Where a 13 mm floating cable enters the side of a pool robot, something must guide it and close the opening round it, under chlorinated water and in the sun. Measured inward from the outer face of the side plate, the cable passes a 25 mm hole in that 3 mm plate, then a 25.6 mm hole in an end cap between 19.5 and 22.5 mm, and reaches the chassis at 22.5 mm. A separate clamp further in takes the cable's pull, so only its bending and swaying act here; the piece is fitted from outside, by hand, on 20,000 robots a year.

It has to bend with the cable, fill two holes and go in without tools, so it is one bush of EPDM rubber, which stands chlorine and sun. It is pressed in a mould that parts along its axis, round a loose pin for the bore.

The bore is 13 mm, the cable's own size. A 25 mm sleeve runs 22.5 mm inward, through the end cap's hole to the chassis, and so stops both openings.

Behind the plate a lip stands out 1.5 mm all round, with a long taper on its inner side: it squeezes through the 25 mm hole and snaps open behind the 3 mm wall. Outside, a 35 mm head covers the hole's edge and narrows to a collar that ends 7.5 mm from the plate and supports the cable where it bends.

The part in FreeCAD (millimetres):

```python
"""Cable holder. A rubber bush whose lip snaps behind the side plate; its sleeve stops the end cap's hole. The clamp behind it takes the cable's pull.

z = 0 on the side plate's outer face and points outward, so that depths into the robot are negative.
"""

import FreeCAD as App
import Part
from FreeCAD import Vector

WALL = 3
TOWER_X = 176.5
CABLE_D = 13
HOLDER_D = 35
SLEEVE_D = 25
FRAME_X = 154


def section(*points):
    """Half the section of a round piece, in (radius, z)."""
    corners = [Vector(r, 0, z) for r, z in points]
    return Part.Face(Part.makePolygon(corners + corners[:1]))


bore, sleeve, end = CABLE_D / 2, SLEEVE_D / 2, FRAME_X - TOWER_X
holder = section((bore, end), (sleeve - 1, end), (sleeve, end + 1), (sleeve, -9), (sleeve + 1.5, -WALL - 1.5), (sleeve + 1.5, -WALL), (sleeve, -WALL),
                 (sleeve, 0), (HOLDER_D / 2, 0), (HOLDER_D / 2, 2.6), (11.5, 4), (10.8, 7.5), (bore, 7.5)).revolve(Vector(0, 0, 0), Vector(0, 0, 1), 360)
holder = holder.makeFillet(1.4, [e for e in holder.Edges if isinstance(e.Curve, Part.Circle) and e.Curve.Radius > 10 and e.Curve.Center.z > 1])

result = holder
Part.show(result)
```
